A toy dog rolls behind a very weak solar robot, so its wheels must run easily. The dog weighs about 20 g, 0.05 N a wheel, on a smooth table.

Each wheel clicks onto a pin that is fixed in the leg, 6.3 mm above the table. From the leg outward, the pin has a 5 mm collar, 0.8 mm thick, then a 3.3 mm journal. Two barbs, 4.14 mm across, begin 3.75 mm beyond the collar, and the tip is 5.05 mm beyond it. The wheel must come off again with a firm pull. Nothing stands outside it.

All four wheels are alike: 400,000 a year.

The axle's height sets the wheel at 12.6 mm across. Its hole is 3.5 mm, 0.2 mm over the journal. Friction acts at a radius of 1.65 mm and the tow at 6.3 mm, so the robot feels only about a quarter of it. With 0.05 N on each wheel no bush or tyre is needed, and ABS, injection moulded, will do.

The wheel is 4.4 mm wide. After 3.6 mm the hole opens to 4.5 mm, where the barbs spring out and hold it with 0.15 mm of end play. The recess is open to the outer face, so a plain core forms it.

A ring groove, 2.2 mm deep in the outer face, leaves a rim of at most 1.5 mm and a slim hub. That avoids a thick section which would sink and leave the tread out of round. Both edges of the tread are bevelled.

The model, in build123d:

```python
"""Wheel."""

import math
from build123d import *

T = 4.4  # width of the wheel
LEAD_IN = 0.35
HOLE = 3.5
RECESS_D = 4.5  # takes a barb
PIN_LAND = 3.6
WHEEL_R = 6.3


def polygon(points, plane=Plane.XY):
    with BuildSketch(plane) as sketch:
        with BuildLine():
            Polyline(*points, close=True)
        make_face()
    return sketch.sketch


def turn(profile, place=Location(), mode=Mode.ADD):
    """Revolves (r, z) points about the Z axis of a place."""
    add(revolve(polygon(profile, Plane.XZ), Axis.Z, mode=Mode.PRIVATE).moved(place), mode=mode)


def pin_hole(at, back, face, land=None):
    """A hole for a pin that enters at the back; a pivot's barb springs out in a recess beyond the land."""
    r, s = HOLE / 2, math.copysign(1, face - back)
    end = [(r, back + s * land), (RECESS_D / 2, back + s * land), (RECESS_D / 2 + 0.05, face)] if land else [(r, face - s * LEAD_IN), (r + LEAD_IN, face)]
    turn([(0, back), (r + LEAD_IN, back), (r, back + s * LEAD_IN), *end, (0, face)], Pos(*at), Mode.SUBTRACT)


r = WHEEL_R
with BuildPart() as wheel:
    turn([(0, 0), (r - 0.5, 0), (r, 0.6), (r, T - 0.8), (r - 0.6, T), (r - 1.3, T), (r - 1.5, T - 2.2), (3.5, T - 2.2), (3.3, T), (0, T)])
    pin_hole((0, 0), 0, T, PIN_LAND)

result = wheel.part
```
